A ladder's locking hinge has a fork on one half and a blade on the other. This shell is the fork's inboard side. Datum: hinge axis and middle plane; x toward the fork's rail, y up.

- Rail: tube centred on x = 37.5, 19 x 55.2 mm inside, open at y = -60 and free down to y = -124.8. The wall over this shell has four 5.3 mm holes for M5 screws, at x = 18.5 and 56.5, y = -69 and -111.
- A mirrored shell lies across the middle plane.
- Blade, between them: head radius 46; its face is 2.6 mm off the plane to radius 34, and 5.1 from 37.5 to 48. Its leg then rises to 9.5 and swings from hanging at x = -37.5 to upright at x = +37.5.
- Pivot: 14 mm neck above a shoulder at 2.8 mm.
- Lock pins, 9 mm: at (-10.7, -25.3) and (27.5, 1.0).
- The lock's disc rests on this shell at 7.8 mm, from radius 36.5 to 39.
- Load: 3.1 kN at each pin, outdoors.
- 40,000 a year.

One pressing can be both hinge cheek and rail insert. I use 2.5 mm S355 strip, blanked, drawn, pierced and zinc plated. At a pin, 3,100 N on 9 x 2.5 mm is 138 MPa of bearing.

The head follows the blade at 0.2 mm. Its face lies at 5.3 mm and steps up to 7.8 mm at radius 36.5, which makes the disc's seat. Where the blade's leg sweeps past, the head is trimmed flat at radius 45.5. Only beside its own leg does it keep a turned-down flange, with 4.5 mm radii at the notches.

The leg is 54.4 mm wide, stands 9.5 mm off the middle plane to meet the rail's wall, and ends at y = -124.5. Its last 7 mm taper, to lead it in. Four tapped M5 holes let screws draw it onto the wall from outside, since no nut could be reached. Two ribs cross the step between head and leg. The pin holes are 9.2 mm, pierced after forming so that they stay in place.

CAD program (FreeCAD, mm):

```python
"""Inboard fork shell."""

import FreeCAD as App
import Part
from FreeCAD import Vector
from math import cos, radians, sin, sqrt, tan

FIRST_RUNG = 139
RAIL_Y = 37.5
RAIL_W = 22
RAIL_D = 60
RAIL_SIDE, RAIL_EDGE = 1.5, 2.4  # walls
SCREW_AT = [(side * 19, down) for side in (-1, 1) for down in (69, 111)]
SCREW_D = 5
INNER_RUNG = 28
SWELL = 0.2
WINDOW = INNER_RUNG + 2 * SWELL
SHEET, GAP, SEAM, CORNER_R = 2.5, 0.2, 0.1, 4.5
HEAD_R, FLANK, THROAT_R, HIP_R = 46, 20, 9, 30
LEG_W, LEG_H, LEG_SEAM = RAIL_D - 2 * RAIL_EDGE - 0.8, RAIL_W / 2 - RAIL_SIDE, 0.5
LEG_END, LEAD_L, LEAD_SLOPE = FIRST_RUNG - WINDOW / 2 - 0.3, 7, 10
DISH_R, DISH_SLOPE, DISH_DEEP, RAMP_FROM, RAMP_TO, RAMP_R = 34, 3.5, 2.5, 48, 59, 8
BLADE_Z = SEAM + SHEET
FORK_Z = BLADE_Z + GAP + SHEET
FORK_TIP, FORK_HEEL, NOTCH_R, TRIM_SLANT = 4.5, 2, 4.5, 15  # where the fork's flanges end, and the way the trimming cams come in
RIB_ANGLES, RIB_W, RIB_FROM = (24, 58), 3, 44
PIN_CIRCLE, PIN_ANGLES = 27.5, (-23, 92)
PIN_HOLE = 9.2
PIVOT_NECK = 14
FIT = 0.15
UP = Vector(0, 0, 1)


def polar(radius, angle):
    """A place on a hinge shell, by its angle from the leg."""
    return Vector(radius * sin(radians(angle)), -radius * cos(radians(angle)), 0)


PINS = [polar(PIN_CIRCLE, a) for a in PIN_ANGLES]
LEG_HOLES = [Vector(RAIL_Y + across, -down, 0) for across, down in SCREW_AT]


def bend(centre, start, end):
    """The short arc about a centre, from start to end."""
    middle = (start - centre) + (end - centre)
    middle = middle * ((start - centre).Length / middle.Length)
    return Part.Arc(start, centre + middle, end).toShape()


BELOW = 12  # the pressed forms run on so far under the middle plane, where they are trimmed


def dished(points, inset):
    """A round body under the line through points, (radius, z), with its corners rounded."""
    line = [Vector(0, 0, points[0][1])] + [Vector(x, 0, z) for x, z in points]
    first = line[0] - UP * inset
    place = first
    edges = []
    for before, corner, after in zip(line, line[1:], line[2:]):
        radius = CORNER_R if corner.x < HEAD_R else RAMP_R
        way_in, way_out = corner - before, after - corner
        normal_in = Vector(-way_in.z, 0, way_in.x) * (1 / way_in.Length)
        normal_out = Vector(-way_out.z, 0, way_out.x) * (1 / way_out.Length)
        # positive where the line turns upwards, with the centre above it
        signed = radius if normal_out.x < normal_in.x else -radius
        centre = corner + (normal_in + normal_out) * (signed / (1 + normal_in.dot(normal_out)))
        start = centre - normal_in * (signed + inset)
        end = centre - normal_out * (signed + inset)
        edges += [Part.makeLine(place, start), bend(centre, start, end)]
        place = end
    rim = line[-1] - UP * inset
    rest = [place, rim, Vector(rim.x, 0, -2 * BELOW), Vector(0, 0, -2 * BELOW), first]
    edges += [Part.makeLine(a, b) for a, b in zip(rest, rest[1:])]
    return Part.Face(Part.Wire(edges)).revolve(Vector(0, 0, 0), UP, 360)


def shell_form(inset):
    """The outside of the hinge shell before it is trimmed, or with an inset its inside."""
    floor, dish = FORK_Z, DISH_R - 1
    head = HEAD_R + CORNER_R
    inner, outer, end = RAIL_Y - LEG_W / 2, RAIL_Y + LEG_W / 2, LEAD_L - LEG_END
    outward, along = polar(1, 90 + FLANK), polar(1, FLANK)

    # centres of the roundings where the flank and the inner side of the leg meet the head
    reach = head + THROAT_R
    flank = outward * (HEAD_R + THROAT_R) + along * sqrt(reach**2 - (HEAD_R + THROAT_R) ** 2)
    throat = Vector(inner - THROAT_R, -sqrt(reach**2 - (inner - THROAT_R) ** 2), 0)
    # and of the hip
    hip_x = outer - HIP_R
    hip = Vector(hip_x, (HEAD_R - HIP_R - hip_x * outward.x) / outward.y, 0)

    head_r, throat_r, hip_r = head - inset, THROAT_R + inset, HIP_R - inset
    head_start, head_end = throat * (head_r / reach), flank * (head_r / reach)
    flank_start, flank_end = flank - outward * throat_r, hip + outward * hip_r
    leg = [
        hip + Vector(hip_r, 0, 0),
        Vector(outer - inset, end, 0),
        Vector(inner + inset, end, 0),
        throat + Vector(throat_r, 0, 0),
    ]
    outline = Part.Wire(
        [
            Part.Arc(head_start, Vector(-head_r, 0, 0), head_end).toShape(),
            bend(flank, head_end, flank_start),
            Part.makeLine(flank_start, flank_end),
            bend(hip, flank_end, leg[0]),
            Part.makeLine(leg[0], leg[1]),
            Part.makeLine(leg[1], leg[2]),
            Part.makeLine(leg[2], leg[3]),
            bend(throat, leg[3], head_start),
        ]
    )

    form = Part.Face(outline).translated(Vector(0, 0, -BELOW)).extrude(Vector(0, 0, 2 * BELOW))
    form = form.common(
        dished(
            [
                (dish, floor),
                (dish + DISH_SLOPE, floor + DISH_DEEP),
                (RAMP_FROM, floor + DISH_DEEP),
                (RAMP_TO, LEG_H),
                (2 * LEG_END, LEG_H),
            ],
            inset,
        )
    )
    rim = []
    for face in form.Faces:
        u0, u1, v0, v1 = face.ParameterRange
        upright = abs(face.normalAt((u0 + u1) / 2, (v0 + v1) / 2).z) < 0.01
        if upright and face.CenterOfMass.y > end + inset + 1:
            rim += [e for e in face.Edges if e.BoundBox.ZMin > 0]
    form = form.makeFillet(CORNER_R - inset, rim)

    # the lead at the end of the leg
    sections = []
    r = CORNER_R - inset
    for run in (0, LEAD_L + BELOW):
        less = inset + run * tan(radians(LEAD_SLOPE))
        half, top = LEG_W / 2 - less, LEG_H - less
        a, b, c, d, e, f, right, left = [
            Vector(RAIL_Y + x, end - run, z)
            for x, z in (
                (-half, -BELOW),
                (half, -BELOW),
                (half, top - r),
                (half - r, top),
                (r - half, top),
                (-half, top - r),
                (half - r, top - r),
                (r - half, top - r),
            )
        ]
        sections.append(
            Part.Wire(
                [
                    Part.makeLine(a, b),
                    Part.makeLine(b, c),
                    bend(right, c, d),
                    Part.makeLine(d, e),
                    bend(left, e, f),
                    Part.makeLine(f, a),
                ]
            )
        )
    form = form.fuse(Part.makeLoft(sections, True)).removeSplitter()

    for angle in RIB_ANGLES:
        half = 1.5 * RIB_W - inset * tan(radians(22.5))
        base = LEG_H - inset - RIB_W
        profile = Part.makePolygon(
            [
                Vector(RIB_FROM, -half, base),
                Vector(RIB_FROM, half, base),
                Vector(RIB_FROM, half - RIB_W, base + RIB_W),
                Vector(RIB_FROM, RIB_W - half, base + RIB_W),
                Vector(RIB_FROM, -half, base),
            ]
        )
        rib = Part.Face(profile).extrude(Vector(RAMP_TO - RIB_FROM, 0, 0))
        for x, turn in ((RIB_FROM, 90), (RAMP_TO, -90)):
            rib_end = Part.makeCone(half, half - RIB_W, RIB_W, Vector(x, 0, base), UP, 180)
            rib_end.rotate(Vector(x, 0, base), UP, turn)
            rib = rib.fuse(rib_end)
        rib = rib.removeSplitter()
        rib.rotate(Vector(0, 0, 0), UP, angle - 90)
        form = form.fuse(rib).removeSplitter()
    return form


def shell(pivot):
    # the tip of the flange clears the blade when it is locked straight, and stops it a little further on
    flange_r = HEAD_R - 0.5
    reach = flange_r + NOTCH_R
    tip_y, heel_x = NOTCH_R - FORK_TIP, FORK_HEEL - NOTCH_R
    tip = Vector(sqrt(reach**2 - tip_y**2), tip_y, 0)
    heel = Vector(heel_x, -sqrt(reach**2 - heel_x**2), 0)
    head_start, head_end = tip * (flange_r / reach), heel * (flange_r / reach)
    corners = [
        Vector(FORK_HEEL, heel.y, 0),
        Vector(FORK_HEEL, -LEG_END, 0),
        Vector(FORK_HEEL + LEG_END, -LEG_END, 0),
        Vector(FORK_HEEL + LEG_END, -FORK_TIP, 0),
        Vector(tip.x, -FORK_TIP, 0),
    ]
    outline = Part.Wire(
        [
            Part.Arc(head_start, Vector(-flange_r, 0, 0), head_end).toShape(),
            bend(heel, head_end, corners[0]),
            *[Part.makeLine(a, b) for a, b in zip(corners, corners[1:])],
            bend(tip, corners[-1], head_start),
        ]
    )
    trim = Part.Face(outline).translated(Vector(0, 0, SEAM)).extrude(Vector(0, 0, BELOW))
    holes = [Part.makeCylinder((pivot + FIT) / 2, 2 * BELOW)]
    holes += [Part.makeCylinder(PIN_HOLE / 2, 2 * BELOW, place) for place in PINS]
    holes += [Part.makeCylinder(SCREW_D / 2, 2 * BELOW, place) for place in LEG_HOLES]
    for hole in holes:
        trim = trim.cut(hole)

    leg_seam = Part.makeBox(2 * LEG_W, LEG_END, 2 * LEG_SEAM, Vector(-LEG_W, -LEG_END, -LEG_SEAM))
    leg_seam.rotate(Vector(0, 0, 0), UP, TRIM_SLANT)
    leg_seam.translate(Vector(RAIL_Y, -RAMP_FROM, 0))
    return shell_form(0).cut(shell_form(SHEET)).common(trim).cut(leg_seam).removeSplitter()


result = shell(PIVOT_NECK)
Part.show(result)
```
